This part ties the output of a robot joint's reducer to the neighbouring link, and the joint's housing turns round it. Heights are from the link's face, positive toward the reducer.

- Link: socket 132 mm across and 16 mm deep. Eighteen M5 screws enter radially at −7 mm, every 20° from 10°. A 3.1 mm slot at 180°, 6 mm deep, takes a 3 mm pin at −4 mm.
- Reducer: output ring 110 mm across, its face at +5 mm, with sixteen M5 threads on a 100 mm circle.
- Housing: 142 mm bore that starts at +1 mm and turns round this part. A lip seal for a 132 mm shaft lies from +2 to +8 mm and keeps grease in.
- A cable tube on the axis, 16.9 mm across where this part holds it, ends at −11 mm. It is bonded, and cross pinned at −4 mm.
- Torque: 585 N m in the hardest stop.
- 3,000 a year.

Everything here is round about one axis, so I turn it from 6061-T6. The seal would wear bare aluminium, so the part is hard anodised, and its 132 mm land runs on to +10.3 mm, past the seal.

A recess 110.06 mm across centres the reducer's ring. Behind it a 7 mm web takes the sixteen screws, whose heads lie in a dish 112 mm wide. At that circle 585 N m is 11.7 kN on about 1,580 mm² between the holes, or 7 MPa. The wall is set by the threads instead: the spigot, 131.94 mm across and 15 mm long, is 10 mm thick, enough for nearly two diameters of M5 thread.

A hub of 27.4 mm reaches back to −11 mm and gives the cable tube 16 mm of bond. Its pin hole lines up with the clocking pin's hole in the spigot, so one drill passes through both.

CAD program (CadQuery, mm):

```python
"""Large output flange."""

import math
import cadquery as cq

CLEAR = {2.5: 2.9, 3: 3.4, 4: 4.5, 5: 5.5, 6: 6.6, 8: 9, 12: 13}
BEARINGS = {6801: (12, 21, 5), 6803: (17, 26, 5), 6804: (20, 32, 7), 6805: (25, 37, 7)}
EDGE = 0.5  # lead-in chamfers
SLIP_FIT = 0.06
FLANGE_SCREWS = 16
SEAL_Z, LAND_RUN = 2, 2.3  # the land runs on past the seal, which is pressed against a retaining ring
HUB_WALL = 5.2
CLOCK_D = 3
CLOCK_Z = 4


class Joint:
    """One size of joint. z runs from the face that the output flange meets to the cap; the side port points along +x."""

    def __init__(self, socket_d, spigot, radial_z, radials, radial_pitch, radial, screw, dish_d, web, foot, land_d, seal_w,
                 spline_z, spline_d, inner_pcd, gear_d, steady):
        self.socket_d, self.spigot = socket_d, spigot
        self.radial_z, self.radials, self.radial_pitch, self.radial = radial_z, radials, radial_pitch, radial
        self.screw, self.dish_d, self.land_d = screw, dish_d, land_d
        self.spline_z, self.spline_d = spline_z, spline_d
        self.inner_pcd, self.gear_d = inner_pcd, gear_d
        self.tube_d = BEARINGS[steady][0]
        self.seal_top = SEAL_Z + seal_w
        self.land_top = self.seal_top + LAND_RUN
        self.dish_z, self.foot_z = spline_z - web, spline_z - foot


LARGE = Joint(
    socket_d=132, spigot=15, radial_z=7, radials=18, radial_pitch=20, radial=5, screw=5, dish_d=112, web=7, foot=16, land_d=132, seal_w=6,
    spline_z=5, spline_d=110, inner_pcd=100, gear_d=142, steady=6803)


def outward(r, angle, z):
    """A workplane at radius r, its own z outward."""
    c, s = math.cos(math.radians(angle)), math.sin(math.radians(angle))
    return cq.Plane(origin=(r * c, r * s, z), xDir=(0, 0, 1), normal=(c, s, 0))


def radial_places(j, r):
    """A coupling's screws, their own z outward: two rows of nine that here close to an even ring, with the clocking pin midway between two screws."""
    row = j.radials // 2
    return [outward(r, middle + (k - (row - 1) / 2) * j.radial_pitch, -j.radial_z) for middle in (90, 270) for k in range(row)]


def outline(*corners):
    """A turned outline from corners (r, z) or (r, z, chamfer)."""
    points = []
    for k, (r, z, *size) in enumerate(corners):
        if not size:
            points.append((r, z))
            continue
        for r1, z1, *_ in (corners[k - 1], corners[(k + 1) % len(corners)]):
            share = size[0] / math.hypot(r1 - r, z1 - z)
            points.append((r + (r1 - r) * share, z + (z1 - z) * share))
    return points


def clock_place(j):
    return outward(j.socket_d / 2, 180, -CLOCK_Z)


def cut_spigot_holes(part, j):
    depth = (j.socket_d - j.dish_d) / 2 + 1
    for place in radial_places(j, j.socket_d / 2):
        part = part.cut(cq.Workplane(place).circle(j.radial / 2).extrude(-depth))
    return part.cut(cq.Workplane(clock_place(j)).circle(CLOCK_D / 2).extrude(-depth))


def output_flange_outline(j):
    spigot, land, collar, pilot = (j.socket_d - SLIP_FIT) / 2, j.land_d / 2, j.gear_d / 2 - 0.6, (j.spline_d + SLIP_FIT) / 2
    hub = j.tube_d / 2 + HUB_WALL
    return outline((j.tube_d / 2, j.foot_z), (hub, j.foot_z), (hub, j.dish_z), (j.dish_d / 2, j.dish_z), (j.dish_d / 2, -j.spigot, 0.3), (spigot, -j.spigot, EDGE), (spigot, 0),
                   (collar, 0), (collar, 1.5), (land, 1.5), (land, j.land_top, EDGE), (pilot, j.land_top, 0.3), (pilot, j.spline_z), (j.tube_d / 2, j.spline_z, 0.3))


def tube_pin_place(j):
    """On the hub, in line with the clocking pin's hole, through which it is drilled and pressed in."""
    return outward(j.tube_d / 2 + HUB_WALL, 180, -CLOCK_Z)


def make_output_flange(j):
    part = (
        cq.Workplane("XZ")
        .polyline(output_flange_outline(j))
        .close()
        .revolve(360, (0, 0, 0), (0, 1, 0))
        .copyWorkplane(cq.Workplane("XY", origin=(0, 0, j.spline_z)))
        .polarArray(j.inner_pcd / 2, 0, 360, FLANGE_SCREWS)
        .hole(CLEAR[j.screw])
    )
    part = cut_spigot_holes(part, j)
    return part.cut(cq.Workplane(tube_pin_place(j)).circle(CLOCK_D / 2).extrude(-(HUB_WALL + 1)))


result = make_output_flange(LARGE)
```
